This part covers the underside of a forklift's fork blade in halls with explosive gas, so that no bare carbon steel drags on a rack or the floor. It must also close a cable groove, 6 wide, along one edge.

The blade is 100 wide, and 103.5 over its thin side cladding, whose lower edges lie level with the underside. From the blade's front end the underside is flat for 1,040. M4 threads lie 25 to each side of the middle, at 40, 360, 680 and 1,000 from that end. Their positions along the blade may stray 0.7 mm, and at full load the underside shortens by 0.4. Lowered, the blade is 50 above the floor, and 40 must stay clear. Two forks a truck make 80 a year.

Stainless 304 meets the rubbing and needs no paint that would wear off. I cut a flat strip of 3 mm by laser, 1,040 × 103.5, so that it covers the blade, the groove and the cladding's lower edges. That leaves 47 under the fork. Three millimetres also takes the countersinks, which are about 2 deep, so no screw head drags.

The fork bends and the strip shouldn't carry its load. Only the two front holes are round, at 4.8, and they fix the strip at the tip. The other six are slots, 7.8 long, lying along the blade. Each lets its screw move 1.5 mm either way beyond the hole's own play, more than the 0.7 of stray and 0.4 of shortening together. The slots are countersunk along their whole length, so a screw can sit anywhere in them.

The part in CadQuery (millimetres):

```python
"""Fork sole. Stainless under the whole blade, so that no bare steel drags on a rack or the floor; it shuts the lead's groove. Drawn underside up; the blade's front end lies at y = -1215, and its heel toward +y."""

import cadquery as cq

SUNK_HEAD = {4: 8.96, 6: 13.44}  # ISO 10642
PLATE_Y = -155
FORK_W = 100
FORK_T = 45
FORK_LENGTH = 1070
CLAD_T = 1.5
CLAD_GAP = 0.25
SOLE_T, SOLE_END, SOLE_SCREW_PITCH, SOLE_HOLE = 3, -175, (50, 320), 4.8  # the holes are ISO 273 coarse
SOLE_SLIDE = 3  # behind the front row the screws stand in slots: the fork's threads stray 0.7 each way, and its laden underside shortens 0.4
NOSE = 55
FORK_FACE = PLATE_Y - FORK_T
CORE_END = FORK_FACE - FORK_LENGTH + NOSE
CLAD_X = FORK_W / 2 + CLAD_GAP + CLAD_T


def row(count, pitch, middle=0):
    return [middle + pitch * (k - (count - 1) / 2) for k in range(count)]


SOLE_SCREWS = [(x, y) for y in row(4, SOLE_SCREW_PITCH[1], (CORE_END + SOLE_END) / 2) for x in row(2, SOLE_SCREW_PITCH[0])]
SOLE_HOLES, SOLE_SLOTS = SOLE_SCREWS[:2], SOLE_SCREWS[2:]

sole = (
    cq.Workplane("XY")
    .center(0, (CORE_END + SOLE_END) / 2)
    .rect(2 * CLAD_X, SOLE_END - CORE_END)
    .extrude(SOLE_T)
    .edges("|Z")
    .fillet(3)
)

slots = cq.Workplane("XY").pushPoints(SOLE_SLOTS).slot2D(SOLE_SLIDE + SOLE_HOLE, SOLE_HOLE, 90).extrude(SOLE_T)
slot_rims = cq.selectors.BoxSelector((-FORK_W / 2, CORE_END + 5, 0), (FORK_W / 2, SOLE_END - 5, 2 * SOLE_T))
sole = sole.cut(slots).faces(">Z").edges(slot_rims).chamfer((SUNK_HEAD[4] - SOLE_HOLE) / 2)

sole = (
    sole.copyWorkplane(cq.Workplane("XY", origin=(0, 0, SOLE_T)))
    .pushPoints(SOLE_HOLES)
    .cskHole(SOLE_HOLE, SUNK_HEAD[4], 90)
)

result = sole
```
